Each outlet of an air shower needs a swivelling nozzle that passes 87 m³/h as a 25 m/s jet and can be aimed by hand up to 20° every way. It turns between two sponge rings of 74 mm bore and 5 mm cord, centred 13.6 mm in front of and behind its own centre; beyond them, thin metal seats of 37.2 mm inner radius lie 16 mm from the centre and must keep it captive. The plenum behind is at about 400 Pa. The nozzle is touched, wiped with isopropanol and seen by every user, and 3600 are made a year.

The flow sets the bore: 0.0241 m³/s at 25 m/s needs 964 mm², which is 35 mm across.

A sphere of 40 mm radius presses into both rings at any angle and clears the seats by about 0.5 mm. The pressure pushes on it with only about 2 N, so 0.91 mm stainless 304 is ample. Every surface is round, so it is spun from sheet, its spout trimmed open, then polished.

The spout ends 46 mm in front of the centre, far enough to grip and aim. A 10 mm outside radius leads from ball to spout, so the air turns in smoothly and no sharp corner holds dirt.

At the rear a collar of 29 mm radius reaches 33 mm behind the centre. Its root meets the rear seat just past 20°. That stops the tilt before the open inlet can slip past the sealing ring.

The part in build123d (millimetres):

```python
"""Nozzle ball."""

from functools import cache
from build123d import *

THIN = 0.91
NOZZLE_BORE = 35
SPOUT_REACH, SPOUT_BLEND = 46, 10
BALL_R = 40
COLLAR_R, COLLAR_END, COLLAR_BLEND = 29, 33, 3  # the ball's inlet
CUT = Mode.SUBTRACT


@cache
def make_nozzle_ball():
    """Its spout is a plain bore. The collar of its inlet meets the rear seat just beyond the tilt, so the ball never leaves its rings."""
    mouth, neck = SPOUT_REACH, NOZZLE_BORE / 2 + THIN
    with BuildPart() as ball:
        for wall, mode in ((0, Mode.ADD), (THIN, CUT)):
            with BuildSketch(Plane.XZ) as section:
                Circle(BALL_R - wall)
                Rectangle(2 * (neck - wall), mouth, align=(Align.CENTER, Align.MIN))
                fillet(section.vertices().group_by(Axis.Y)[-2], SPOUT_BLEND + wall)
                Rectangle(2 * (COLLAR_R - wall), COLLAR_END, align=(Align.CENTER, Align.MAX))
                fillet(section.vertices().group_by(Axis.Y)[1], COLLAR_BLEND + wall)
                with Locations((0, -COLLAR_END)):
                    Rectangle(2 * BALL_R, COLLAR_END + mouth, align=Align.MIN, mode=Mode.INTERSECT)
            revolve(axis=Axis.Z, mode=mode)
    return ball.part


result = make_nozzle_ball()
```
